This arm carries the right-hand drive of a robot and lets its wheel follow the floor. Datum is the pivot's axis, x forward, z up; sideways, measure from the gearbox's outer face.

- Pivot: a steel tube, 25 across, welded in.
- Wheel shaft: x −175, z 14.5, 17 across, passing through.
- Gearbox: four M6 screws at (−192, 37), (−173, −14), (−115, 60) and (−100, 18).
- Wheel: 125 across, its near side 12.5 outboard.
- Spring: vertical at x −260, 26 inboard. Its foot is 50 across, with a 27.8 spigot, and rests at z 30. A rod passes through it, and a rubber ring, 36 across, meets the arm from below at full droop.

The arm swings 4.6 degrees down and 7 up. On a sill the wheel pushes up with 550 N and the spring down with 350 N. Indoor use, 300 a year.

Gearbox, wheel shaft and pivot all cross one plane, so the arm is a flat plate. Only the spring stands inboard, and its seat is bent from the same plate. That saves a welded shelf just where the spring's load turns the corner.

I use 6 mm S355, laser cut. The plate lies between gearbox and wheel and leaves 6.5 to the wheel.

The seat is 52 wide. The spring acts 29 from the middle of the plate, so the bend sees 350 × 29 / (52 × 6²/6) = 33 MPa. Its inside radius is 10, gentle for 6 mm plate.

Holes: 25.2 for the pivot tube, 22 round the shaft, 6.6 for the gearbox screws and 28 for the spring foot's spigot. The 28 hole starts only 2 from the bend. Cut in the flat it would be pulled oval, and the spigot has just 0.2 of play. So the laser cuts an 8 pilot there, 12 clear of the bend, and the hole is bored to 28 after bending. The flat arm's outline and the seat's tip have a 0.5 chamfer.

The model, in FreeCAD:

```python
"""Right rocker. The plate that carries a drive unit from its pivot, with the spring's seat bent inboard.

The origin is on the floor under the robot, x forward, y left, z up: the pivot's axis is at x 155, z 48, and the gearbox's outer face at y -194."""

import math
import FreeCAD as App
import Part
from FreeCAD import Vector

ROCKER_T = 6
EDGE_BREAK = 0.5  # chamfer round the flat arm and the seat's tip
WHEEL_D = 125
AXLE_X = -20
AXLE_Z = WHEEL_D / 2
GEARBOX_Y, GEARBOX_TILT = 194, 20
ROCKER_SCREWS = [(-8, -27), (-8, 27), (72, -22), (72, 22)]
PIVOT_X = 155
PIVOT_Z = 48
ROCKER_BEND = 10
TUBE_D = 25
SPRING_X, SPRING_Y, SEAT_Z, SEAT_HALF, SEAT_HOLE = -105, 168, 78, 26, 28
ROCKER_ROOT = SEAT_Z - ROCKER_T - ROCKER_BEND


def outline(corners):
    """A polygon; a third number rounds that corner."""
    points = [Vector(c[0], c[1], 0) for c in corners]
    bends = []
    for i, corner in enumerate(corners):
        point = points[i]
        if len(corner) == 2:
            bends.append((point, None, point))
            continue
        radius = corner[2]
        back = (points[i - 1] - point).normalize()
        ahead = (points[(i + 1) % len(points)] - point).normalize()
        half = back.getAngle(ahead) / 2
        reach = radius / math.tan(half)
        middle = point + (back + ahead).normalize() * (radius / math.sin(half) - radius)
        bends.append((point + back * reach, middle, point + ahead * reach))
    edges = []
    for i, (start, middle, end) in enumerate(bends):
        if middle is not None:
            edges.append(Part.Arc(start, middle, end).toShape())
        edges.append(Part.LineSegment(end, bends[(i + 1) % len(bends)][0]).toShape())
    return Part.Face(Part.Wire(edges))


def rims(part):
    """The outer edges of a plate's two faces."""
    faces = sorted(part.Faces, key=lambda f: f.CenterOfMass.y)
    return faces[0].OuterWire.Edges + faces[-1].OuterWire.Edges


def rocker_arm():
    """The flat of a rocker, which ends 1 short of the seat's bend."""
    root = ROCKER_ROOT
    tilt = math.radians(GEARBOX_TILT)
    bolts = [
        (AXLE_X + x * math.cos(tilt) + y * math.sin(tilt), AXLE_Z + x * math.sin(tilt) - y * math.cos(tilt))
        for x, y in ROCKER_SCREWS
    ]
    face = outline([
        (SPRING_X - SEAT_HALF, root - 26, 6), (-15, 22, 40), (PIVOT_X + 20, PIVOT_Z - 19, 18), (PIVOT_X + 20, PIVOT_Z + 16, 18), (35, 130, 20), (-50, 94, 10),
        (-70, root - 6, 3), (SPRING_X + SEAT_HALF, root - 6, 3), (SPRING_X + SEAT_HALF, root - 1), (SPRING_X - SEAT_HALF, root - 1),
    ])
    face.Placement = App.Placement(Vector(0, -GEARBOX_Y, 0), App.Rotation(Vector(1, 0, 0), 90))
    arm = face.extrude(Vector(0, -ROCKER_T, 0))
    for d, points in ((22, [(AXLE_X, AXLE_Z)]), (TUBE_D + 0.2, [(PIVOT_X, PIVOT_Z)]), (6.6, bolts)):
        for x, z in points:
            arm = arm.cut(Part.makeCylinder(d / 2, ROCKER_T + 2, Vector(x, -GEARBOX_Y + 1, z), Vector(0, -1, 0)))
    return arm.Solids[0]


outer, end = -GEARBOX_Y - ROCKER_T, ROCKER_ROOT - 1
inner, tip = -GEARBOX_Y, SEAT_HALF - SPRING_Y

arm = rocker_arm()
# the end that meets the seat stays sharp
arm = arm.makeChamfer(EDGE_BREAK, [
    e for e in rims(arm)
    if abs(e.CenterOfMass.z - end) > 0.01 or abs(e.CenterOfMass.x - SPRING_X) > 0.01
])

profile = outline([
    (tip, SEAT_Z), (outer, SEAT_Z, ROCKER_BEND + ROCKER_T), (outer, end),
    (inner, end), (inner, SEAT_Z - ROCKER_T, ROCKER_BEND), (tip, SEAT_Z - ROCKER_T),
])
profile.Placement = App.Placement(Vector(SPRING_X - SEAT_HALF, 0, 0), App.Rotation(Vector(1, 1, 1), 120))
seat = profile.extrude(Vector(2 * SEAT_HALF, 0, 0))
seat = seat.makeChamfer(EDGE_BREAK, [e for e in seat.Edges if abs(e.CenterOfMass.y - tip) < 0.01])
seat = seat.cut(Part.makeCylinder(SEAT_HOLE / 2, ROCKER_T + 2, Vector(SPRING_X, -SPRING_Y, SEAT_Z - ROCKER_T - 1)))

result = arm.fuse(seat).removeSplitter()
Part.show(result)
```
